- Closes the top of a regulator's hand knob over the lock nut and screw end. A screwdriver blade must be able to lift it off again.
- All heights are from a ledge in the knob's top, on the knob's axis.
- Ledge: 47.6 mm inside, within a rim of 48.9 mm bore and 1.4 mm high. At the rear, a notch 4 mm wide and 1 mm deep lets a blade under the edge.
- Deck: from -11.1 to -8.7, with two slots, one at the rear and one opposite. Each is 7.4 mm wide and runs from 13.9 to 16.4 mm off the axis.
- Room under the deck at the slots: from 13.3 to 17.8 mm off the axis, down to -19.
- Screw end: 10 mm across, up to -1.5.
- Room above: 19 mm.
- Loads: only handling and prying. Indoors, -20 to 65 °C, outside the gas.
- The knob is blue PA6. 4,000 caps a year.

A cap that holds without screws, yet comes off with a blade, suits a moulding with snap hooks. PA6 matches the knob and bends without cracking.

The cap is a shallow dome, 48.6 mm across and 4.9 mm high, with a 2 mm wall. Its edge rests on the ledge, and the dome clears the screw end by about 4 mm.

Two hooks, about 7 mm wide, reach down through the deck. Their barbs catch the slots' outer edges by about 0.65 mm. With a neck up to 1.4 mm thick and some 12 mm to bend over, snapping in strains the plastic by 1.5 × 1.4 × 0.65 / 12², or about 1%. The neck thickens toward the dome, with 0.6 mm radii at its root.

Ramped tips guide the hooks in. The barbs' backs slope at 45°: they bear on the slot edges without play, and slide free when a blade lifts the cap beside the rear hook. The barbs are undercuts, so two slides in the mould form the necks.

The model, in build123d:

```python
"""Knob cap."""

from math import radians, tan
from build123d import *

CHAMFER = 0.5
PLAY = 0.1
RIM_Z = 39
FOIL = 0.1
PLATE_H = 5
FOIL_Z = RIM_Z + FOIL
RANGE_SPRING = dict(wire=4.8, outer=28, active_coils=3.5, free_length=39.6, fitted_length=39.5)  # 124 N/mm
SPRING_Z = FOIL_Z + PLATE_H
BUTTON_Z = SPRING_Z + RANGE_SPRING["fitted_length"]
BUTTON_H = 5
DIMPLE_D = 7
DIMPLE_DEPTH = 2
DIMPLE_ANGLE = 118
TRAVEL = 6.8  # the knob can screw down this far
BACK_OFF = 3  # and up this far
TIP_FLAT_D = 2
TIP_L = 4
STOP_L = 2.5
SCREW_Z = BUTTON_Z + BUTTON_H - DIMPLE_DEPTH - (DIMPLE_D - TIP_FLAT_D) / 2 / tan(radians(DIMPLE_ANGLE / 2))
BUSH_L = 8
BUSH_HEAD = 3
BUSH_Z = SCREW_Z + TIP_L + STOP_L + BACK_OFF
JAM_H = 5
JAM_Z = BUSH_Z + BUSH_L + BUSH_HEAD + TRAVEL
INSERT_H = 6
INSERT_Z = JAM_Z + JAM_H
KNOB_Z = 76.5
KNOB_H = 60.5
DRAFT = 1
RIM_H = 57
WEB = 2.4
CORNER_R = 0.6
HUB_H = INSERT_Z - KNOB_Z
DECK_H = HUB_H + INSERT_H
CAP_D, CAP_H, CAP_WALL = 48.6, 55.6, 2
HOOKS = 2
HOOK_X = 16.3
HOOK_W = 7
HOOK_T = 1.2
HOOK_ROOT = 0.5
BARB = 0.7
BARB_L = 3.5
CATCH_Z = DECK_H - WEB + PLAY - BARB - CAP_H  # the barb's crest; its 45 degree back bears on the edge of the slot
SLOPE = tan(radians(DRAFT))


def tapered(d, length):
    """A moulded diameter, that much further along its draft."""
    return d - 2 * length * SLOPE


edge, crown, tip, crest, back = RIM_H - CAP_H, KNOB_H - CAP_H, CATCH_Z - BARB_L, HOOK_X + BARB, HOOK_X - HOOK_T
root = crown - CAP_WALL - 1.2  # the hooks start inside the dome's wall
with BuildPart() as cap:
    with BuildSketch(Plane.XZ):
        with BuildLine():
            dome = TangentArc((0, crown), (tapered(CAP_D, edge) / 2, edge), tangent=(1, 0))
            under = TangentArc((0, crown - CAP_WALL), (CAP_D / 2 - CAP_WALL, 0), tangent=(1, 0))
            Polyline(dome @ 1, (CAP_D / 2, 0), under @ 1)
            Line(dome @ 0, under @ 0)
        make_face()
    revolve(axis=Axis.Z)
    with BuildPart(mode=Mode.PRIVATE) as hook:
        with BuildSketch(Plane.XY.offset(root)):
            with Locations(((back + crest) / 2, 0)):
                Rectangle(crest - back + 2 * (root - tip) * SLOPE, HOOK_W + (root - tip) * SLOPE)
        extrude(amount=tip - root, taper=DRAFT)
        with BuildSketch(Plane.XZ):
            Polygon((HOOK_X, CATCH_Z + BARB), (crest + BARB, CATCH_Z - BARB), (CAP_D, CATCH_Z - BARB), (CAP_D, -HOOK_ROOT), (crest + BARB, -HOOK_ROOT), (HOOK_X, -HOOK_ROOT - BARB_L), align=None)  # neck
            Polygon((crest - 2 * BARB, tip), (crest + BARB, tip), (crest + BARB, tip + 1.5 * (BARB_L - CHAMFER)), align=None)  # lead-in
        extrude(amount=HOOK_W, both=True, mode=Mode.SUBTRACT)
    with PolarLocations(0, HOOKS):
        add(hook.part)
    fillet([edge for edge in cap.edges(Select.NEW) if edge.center().Z > 0], CORNER_R)

result = cap.part
```
